We need the top half of a 24 g toy quadcopter's body. Datum: the centre of the seam with the lower half; z up, y to the nose.

- Four motors, cans 6.0 x 15 mm, stand at x, y = ±17, with can tops at z = 5.7. Propeller hubs turn above z = 7.2. Each motor lifts with up to 0.127 N and reacts 0.43 mN m, and must not turn or slip.
- The circuit board fills z = 0 to 0.8 and has 1.6 mm holes at x, y = ±11.3. The lower half has matching holes, and must clamp the board. An aerial on it rises to z = 5.
- A slide switch on the board needs access at the nose, y = 13.
- On the car, two sprung hooks 10.5 mm wide grip the waist at y = 0. Their noses reach in to x = ±9.1, with 45 degree holding faces from z = 1.8 upwards, and hold about 10 N.

It will crash often. 100,000 a year.

Frequent crashes and snap hooks call for a tough, stiff skin, so this is an ABS moulding with a wall of about 1.05 mm, parted on the seam.

The plan is a four-armed star, which carries the motors with little material and leaves a hollow waist for the hooks. Each flank has a seat 1.5 mm deep with a 45 degree face, and the wall follows it inside.

Each motor pushes up into a pod. Its seat is 5.95 mm across for the top 3 mm, so the can is gripped against turning; below that the bore widens for easy entry. The seat must be held to ±0.04 mm, so that the widest, 5.99 mm, still grips. Thrust pulls the can against the crown's 1 mm roof, so lift does not rely on the grip. The crown ends 0.5 mm under the propeller hub and has three small windows.

Four bosses end at z = 0.8, on top of the board, and clamp it when tapping screws come up from below. A notch in the nose passes the switch's slider. A domed top closes the body at 8.3 mm, clear of the aerial.

CAD program (CadQuery, mm):

```python
"""Upper body."""

import math
import cadquery as cq

DRAFT = math.tan(math.radians(1))
WALL = 0.9
HOOK_ZS = (60, 70.5)
SEAT_Z = 1.8
SEAT_DEEP = 1.5
DRONE_Z = 65
PITCH = 34
QUADRANTS = [(1, 1), (-1, 1), (-1, -1), (1, -1)]
PODS = [(i * PITCH / 2, j * PITCH / 2) for i, j in QUADRANTS]
SEAM_PLAN, TOP_PLAN = (7, 11, 10.5, 14, 2.5), (4.4, 9, 4.4, 11, 1.4)  # at the sides, the waist's corner before rounding and its radius; the same at the ends; half an arm's tip, along x
SKIRT_Z = 2.6
CANOPY_Z = 8.3
CANOPY_R = 56
CANOPY_WALL = 1.05
POD_D, CROWN_D, CROWN_Z, WINDOW_W, WINDOW_Z = 9.2, 8.2, 6.7, 1.7, 4.4
MOTOR_D = 6
GRIP = 0.05
MOTOR_Z = CROWN_Z - 1
SEAT_LONG = 3
SCREW_D = 1.4
BOSS_D = 3.2
BOSS_AT = 11.3
BOSSES = [(i * BOSS_AT, j * BOSS_AT) for i, j in QUADRANTS]
BOARD_T = 0.8


def corners_of(half):
    """The whole plan from its front half, where y is not negative."""
    return [(x, -y, *rest) for x, y, *rest in half] + [c for c in half[::-1] if c[1]]


def outline(corners, inset=0.0, z=0.0):
    """A closed wire of lines and arcs through corners (x, y, radius), drawn in by inset."""
    spots = [cq.Vector(c[0], c[1], z) for c in corners]
    hand = math.copysign(1, sum(a.cross(b).z for a, b in zip(spots, spots[1:] + spots[:1])))
    turns = []
    for k, (spot, (_, _, r)) in enumerate(zip(spots, corners)):
        u, v = (spot - spots[k - 1]).normalized(), (spots[(k + 1) % len(spots)] - spot).normalized()
        bend = u.cross(v).z * hand
        if abs(bend) < 1e-6:
            continue
        spot = spot + cq.Vector(-u.y - v.y, u.x + v.x, 0) * (hand * inset / (1 + u.dot(v)))
        r = max(r - math.copysign(1, bend) * inset, 0.1) if r else 0
        half = math.acos(u.dot(v)) / 2
        turns.append((spot - u * (r * math.tan(half)), spot + (v - u).normalized() * (r * (1 / math.cos(half) - 1)), spot + v * (r * math.tan(half)), r))
    edges = []
    for (a, mid, b, r), after in zip(turns, turns[1:] + turns[:1]):
        edges += ([cq.Edge.makeThreePointArc(a, mid, b)] if r else []) + [cq.Edge.makeLine(b, after[0])]
    return cq.Wire.assembleEdges(edges)


def loft(wires):
    return cq.Workplane(obj=cq.Solid.makeLoft(wires, True))


def stack(corners, *levels):
    """A drafted body on that outline, through levels (z, inset)."""
    return loft([outline(corners, inset, z) for z, inset in levels])


def oblong(w, h, r, x=0, y=0):
    return [(x + i * w / 2, y + j * h / 2, r) for i, j in ((-1, -1), (1, -1), (1, 1), (-1, 1))]


def turned(profile):
    """A body of revolution about z from (radius, z) points."""
    return cq.Workplane("XZ").polyline(profile).close().revolve(360, (0, 0), (0, 1))


def peg(d, z0, z1):
    """A round boss or core pin, d across at z0 and drafted towards z1."""
    return turned([(0, z0), (d / 2, z0), (d / 2 - abs(z1 - z0) * DRAFT * 0.6, z1), (0, z1)])


def at(points, body):
    """A copy of the body at each point."""
    return cq.Workplane("XY").pushPoints(points).eachpoint(lambda loc: body.val().moved(loc))


def star(side, side_r, end, end_r, tip):
    """The drone's plan: four arms with hollow curves between them."""
    p = PITCH / 2
    return corners_of([(side, 0, side_r), (p + tip, p - tip, 0), (p - tip, p + tip, 0), (0, end, end_r), (tip - p, p + tip, 0), (-p - tip, p - tip, 0), (-side, 0, side_r)])


def waist(side, *levels):
    """All that lies outside the curve of the drone's waist on that side, through levels (z, how far the curve is moved in)."""
    corner, r, _, _, tip = SEAM_PLAN
    centre = corner + r * math.hypot(PITCH / 2 + tip - corner, PITCH / 2 - tip) / (PITCH / 2 - tip)
    return loft([cq.Workplane(cq.Plane((side * (centre - inward), 0, z), (side, 0, 0), (0, 0, 1))).circle(r).val() for z, inward in levels])


def hook_seat(side, sink):
    """The hollow in the canopy's flank that a hook's nose drops into, sink under its skin."""
    z, half = SEAT_Z - sink * 0.4, HOOK_ZS[1] - DRONE_Z + 0.4 + sink
    flank = waist(side, (z - 0.3, sink - 0.3), (z + SEAT_DEEP, SEAT_DEEP + sink), (CANOPY_Z, SEAT_DEEP + sink + 0.1))
    return flank.intersect(stack(oblong(40, 2 * half, 0), (0, 0), (CANOPY_Z, -0.15)))


def canopy(sink):
    """The upper body without its pods, sink under its skin."""
    top = CANOPY_Z + 0.3
    rings = [outline(star(*SEAM_PLAN), sink, 0), outline(star(*SEAM_PLAN), sink + 0.05, SKIRT_Z - sink * 0.3), outline(star(*TOP_PLAN), sink * 1.2, top)]
    start, mid, end = (((CANOPY_R - sink) * math.sin(a), CANOPY_Z - CANOPY_R + (CANOPY_R - sink) * math.cos(a)) for a in (0, 0.3, 0.6))
    dome = (
        cq.Workplane("XZ")
        .moveTo(*start)
        .threePointArc(mid, end)
        .lineTo(30, -5)
        .lineTo(0, -5)
        .close()
        .revolve(360, (0, 0), (0, 1))
    )
    return loft(rings).intersect(dome)


def crown_windows():
    notch = stack(oblong(2.4, WINDOW_W, 0, CROWN_D / 2 - 0.2), (WINDOW_Z, 0), (CROWN_Z, -0.04))
    return cq.Workplane("XY").newObject([
        notch.rotate((0, 0, 0), (0, 0, 1), a).translate((x, y, 0)).val()
        for x, y in PODS
        for a in (45, 135, 225, 315)
        if abs(a - math.degrees(math.atan2(-y, -x)) % 360) > 1
    ])


def switch_window():
    return stack(oblong(4, 3, 0, 0, 12.8), (0, 0), (BOARD_T + 1.5, 0.05))


r, c, bore = POD_D / 2, CROWN_D / 2, (MOTOR_D - GRIP) / 2
inside = (
    canopy(CANOPY_WALL)
    .faces(">Z").edges().fillet(CANOPY_WALL / 2)
    .cut(hook_seat(-1, CANOPY_WALL))
    .cut(hook_seat(1, CANOPY_WALL))
    .cut(at(PODS, turned([(0, -1), (r - 0.1, -1), (r + 0.1, 9), (0, 9)])))
)
bosses = canopy(WALL / 2).intersect(at(BOSSES, peg(BOSS_D + 0.1, 8, BOARD_T)))
pod = turned([(0, 0), (r, 0), (r - 0.05, SKIRT_Z - 0.3), (c, SKIRT_Z + 0.9), (c - 0.04, CROWN_Z - 0.3), (c - 0.3, CROWN_Z), (0, CROWN_Z)])
motor = turned([(0, 0), (bore + 0.35, 0), (bore + 0.06, 0.6), (bore, MOTOR_Z - SEAT_LONG), (bore, MOTOR_Z), (1.2, MOTOR_Z), (1.25, CROWN_Z), (0, CROWN_Z)])
upper = (
    canopy(0)
    .cut(hook_seat(-1, 0))
    .cut(hook_seat(1, 0))
    .cut(inside)
    .union(bosses)
    .cut(at(BOSSES, peg(0.8 * SCREW_D, BOARD_T, 4.5)))
    .union(at(PODS, pod))
    .cut(at(PODS, motor))
    .cut(crown_windows())
    .cut(switch_window())
)

result = upper
```
